- Foot of the steel stand under a robot arm. It passes the arm's loads into a concrete floor.
- A steel tube, 740 mm outside and 720 mm inside, stands on it, concentric. The joint must carry the full load.
- Eight M20 floor anchors on an 840 mm circle, the first 22.5° from the x axis, equally spaced.
- Loads at the floor: 22 kN m tilting, 14 kN down, 12 kN sideways, in any direction.
- Damp, dusty hall; the floor gets wet.
- It may cover a circle of 1,050 mm at most.
- 300 a year.

The tilting moment sets this part. The most loaded anchor pulls 4 × 22 / (8 × 0.84) = 13 kN, 50 mm outside the tube. Spread over the tube's 290 mm share of circumference, 25 mm plate sees about 22 MPa in bending.

S235 plate welds readily to the tube and is cut by laser. The ring runs from 640 to 920 mm. That leaves 40 mm inside the tube and 28 mm of metal outside each anchor hole, and keeps pressure on the concrete near 0.4 MPa.

The anchor holes are 24 mm, to forgive anchors set slightly off, and have a 0.5 mm lead-in at the top. They are drilled in a jig. The ring's edges are broken 0.5 mm for hands and paint.

The part in CadQuery (millimetres):

```python
"""Floor ring."""

import cadquery as cq

LEAD = 0.5  # lead-in chamfer, and the break of a cut edge that a hand meets

PLATE = 25
FLOOR_RING_D, FLOOR_RING_BORE = 920, 640
ANCHOR_PCD, ANCHORS, ANCHOR_HOLE_D = 840, 8, 24  # for M20 floor anchors

result = (
    cq.Workplane("XY")
    .circle(FLOOR_RING_D / 2)
    .circle(FLOOR_RING_BORE / 2)
    .extrude(PLATE)
    .edges("%CIRCLE")
    .chamfer(LEAD)
    .faces(">Z")
    .workplane(origin=(0, 0, PLATE))
    .polarArray(ANCHOR_PCD / 2, 22.5, 360, ANCHORS)
    .hole(ANCHOR_HOLE_D)
    # lead-in at the top of the anchor holes
    .faces(">Z")
    .edges(cq.selectors.RadiusNthSelector(0))
    .chamfer(LEAD)
)
```
